The stator of a small three-phase motor is a 35 mm stack of identical sheets, and this is the sheet.

Requirements:
- 105,000 a year
- Rotor: eight magnetic poles, 11.4 mm across, 500 rpm in service, with 0.3 mm of air all round
- Six coils, one per tooth, each of 68 turns of 0.25 mm wire, wound in place by a needle from the bore
- Housing: 22 mm bore, with a groove at 225° that is 2 mm wide and reaches 11.8 mm from the axis; the stack slides in and must not turn
- Sheets must line up with each other and stay together as one stack
- 0.19 N m peak torque on the whole stack

At this number a stamping die pays. It pierces the slots, then the bore, and blanks the ring from varnished strip, so the sheets bond to each other. Eight poles at 500 rpm give only 33 Hz, and 0.5 mm silicon steel is thin enough for that.

The outside is 21.95 mm, which leaves a thin glue line in the housing. The bore is 12 mm for the air gap. Six parallel teeth, 2.2 mm wide, carry the coils. The yoke outside the slots is 1.28 mm, a little over half a tooth, because each tooth's flux splits two ways.

Each slot has nearly 19 mm² for two coil sides, which hold 136 wires or 6.7 mm² of copper. The rest goes to insulation, the needle's lane and the air between round wires. A 1.5 mm mouth lets the needle in, and the tooth tips are 0.8 mm thick beside it. Slot corners have a 0.3 mm radius. A key 1.7 mm wide, reaching 11.5 mm from the axis, clocks the stack in its groove.

The part in build123d (millimetres):

```python
"""Stator lamination."""

from build123d import *

STATOR_PLAY = 0.05
STATOR_D = 22
KEY_ANGLE = 225
KEY = (11.5, 1.7)
SLOTS = 6
LAMINATION_T = 0.5
STATOR_BORE, SHOE_D, YOKE_D, TOOTH_W, SLOT_MOUTH, SLOT_R = 12, 13.6, 19.4, 2.2, 1.5, 0.3
UP = (Align.CENTER, Align.CENTER, Align.MIN)


def rod(d, z0, z1, mode=Mode.ADD):
    """A round step on the z axis of the piece being built."""
    with Locations((0, 0, min(z0, z1))):
        Cylinder(d / 2, abs(z1 - z0), align=UP, mode=mode)


def bore(d, z0, z1):
    rod(d, z0, z1, Mode.SUBTRACT)


def keyed_round(d, key):
    """A circle with the stator's key, of that reach and width."""
    with BuildSketch() as outline:
        Circle(d / 2)
        with PolarLocations(key[0] / 2, 1, KEY_ANGLE):
            RectangleRounded(*key, SLOT_R)
    return outline.sketch


def stator_slots(inner, outer, tooth, mouth):
    """The winding slots between parallel teeth, each with its mouth to the bore."""
    with BuildSketch() as slots:
        Circle(outer / 2)
        Circle(inner / 2, mode=Mode.SUBTRACT)
        with PolarLocations(STATOR_D / 4, SLOTS):
            Rectangle(STATOR_D / 2, tooth, mode=Mode.SUBTRACT)
        fillet(slots.vertices(), SLOT_R)
        with PolarLocations(inner / 2 - 0.5, SLOTS, 180 / SLOTS):
            Rectangle(2, mouth)
    return slots.sketch


with BuildPart() as lamination:
    extrude(keyed_round(STATOR_D - STATOR_PLAY, KEY), amount=LAMINATION_T)
    bore(STATOR_BORE, 0, LAMINATION_T)
    extrude(stator_slots(SHOE_D, YOKE_D, TOOTH_W, SLOT_MOUTH), amount=LAMINATION_T, mode=Mode.SUBTRACT)

result = lamination.part
```
